- One of two fixed uprights of a forklift mast; the moving mast's rollers run inside it.
- Datum: the upright's outer face and the seat on which it stands.
- Rollers: 119.4 mm in diameter, 34 mm wide, centred 39.5 mm in from the outer face. Their axes travel from 65 to 2,065 mm above the seat.
- The moving mast's face passes 60 mm in from the outer face.
- Load: up to 17.5 kN from a roller, forwards or backwards, and 9.7 kN m of bending per upright.
- Cross ties join it from behind and outside.
- A warning lamp with a 6 mm base sits on the outer face: two M6 screws, 220 mm apart, centred 1,252 mm above the seat.
- Indoor use, greased tracks.
- 120 a year.

The rollers push both ways, so the upright needs two facing tracks and a web between them: a channel. At 150 mm wide with 15 mm walls it leaves 120 mm inside, which gives the rollers 0.6 mm of play.

The flanges reach 55 mm from the outer face. That covers all but the last 1.5 mm of the roller's width and keeps 5 mm from the moving mast. The section has about 129 cm³ fore and aft, so 9.7 kN m makes 75 MPa, modest for S355.

It is sawn to 2,110 mm from mast channel, since a constant section needs no other forming. The upper roller's axis then stays 45 mm below the end at full lift. The tracks stay unpainted. Two holes in the web take the lamp's screws, and 15 mm of steel holds an M6 thread without a nut inside. The rollers pass 7.5 mm from the web, so a plain nut, 5 mm high, would clear them by little more than 2 mm, and less with the screw's end standing out.

CAD program (build123d, mm):

```python
"""Outer rail. The channel's back lies on y = 0, and its flanges point to +y."""

import math
from build123d import *

X, Y, Z = Vector(1, 0, 0), Vector(0, 1, 0), Vector(0, 0, 1)
CUT = Mode.SUBTRACT
LEG_TOP_Z = (128, 140)
RAIL_Y, RAIL_W, RAIL_T = (1012, 1162), 55, 15
OUTER_Z = (LEG_TOP_Z[1], 2250)
MAST_LAMP_AT, MAST_LAMP_SCREWS = (1087, 1392), 220


def mid(span):
    return (span[0] + span[1]) / 2


def size(span):
    return span[1] - span[0]


def ring(diameter, count, start=0, at=(0, 0)):
    turns = [math.radians(start + 360 * k / count) for k in range(count)]
    return [(at[0] + diameter / 2 * math.cos(a), at[1] + diameter / 2 * math.sin(a)) for a in turns]


def outline(*points):
    """A polygon; a third number rounds that corner."""
    with BuildSketch() as flat:
        Polygon(*[p[:2] for p in points], align=None)
        for p in points:
            if len(p) > 2:
                fillet(flat.vertices().sort_by_distance((p[0], p[1], 0))[0], p[2])
    return flat.sketch


def symmetric(*half):
    return outline(*half, *[(-p[0], *p[1:]) for p in reversed(half) if p[0]])


def slab(sketch, axis, span, mode=Mode.ADD):
    """Extrudes a sketch over a span: along X it is drawn in y and z, along Y in x and z, along Z or on a plane in x and y."""
    plane = axis if isinstance(axis, Plane) else Plane.YZ if axis is X else Plane.XZ if axis is Y else Plane.XY
    way = axis.z_dir if isinstance(axis, Plane) else axis
    extrude(Pos(way * span[0]) * plane.location * sketch, size(span), dir=way, mode=mode)


def rounds(diameter, axis, span, points=((0, 0),), mode=Mode.ADD):
    plane = Plane.YZ if axis is X else Plane.XZ if axis is Y else Plane.XY
    with Locations(*[Pos(axis * mid(span)) * plane.location * Pos(*p) for p in points]):
        Cylinder(diameter / 2, size(span), mode=mode)


def holes(diameter, axis, points=((0, 0),), span=(-100, 100)):
    rounds(diameter, axis, span, points, CUT)


def channel(width, height, wall):
    return symmetric((width / 2, 0), (width / 2, height), (width / 2 - wall, height), (width / 2 - wall, wall))


with BuildPart() as rail:
    slab(channel(size(RAIL_Y), RAIL_W, RAIL_T), Z, (0, size(OUTER_Z)))
    holes(6, Y, ring(MAST_LAMP_SCREWS, 2, 90, (0, MAST_LAMP_AT[1] - OUTER_Z[0])))

result = rail.part
```
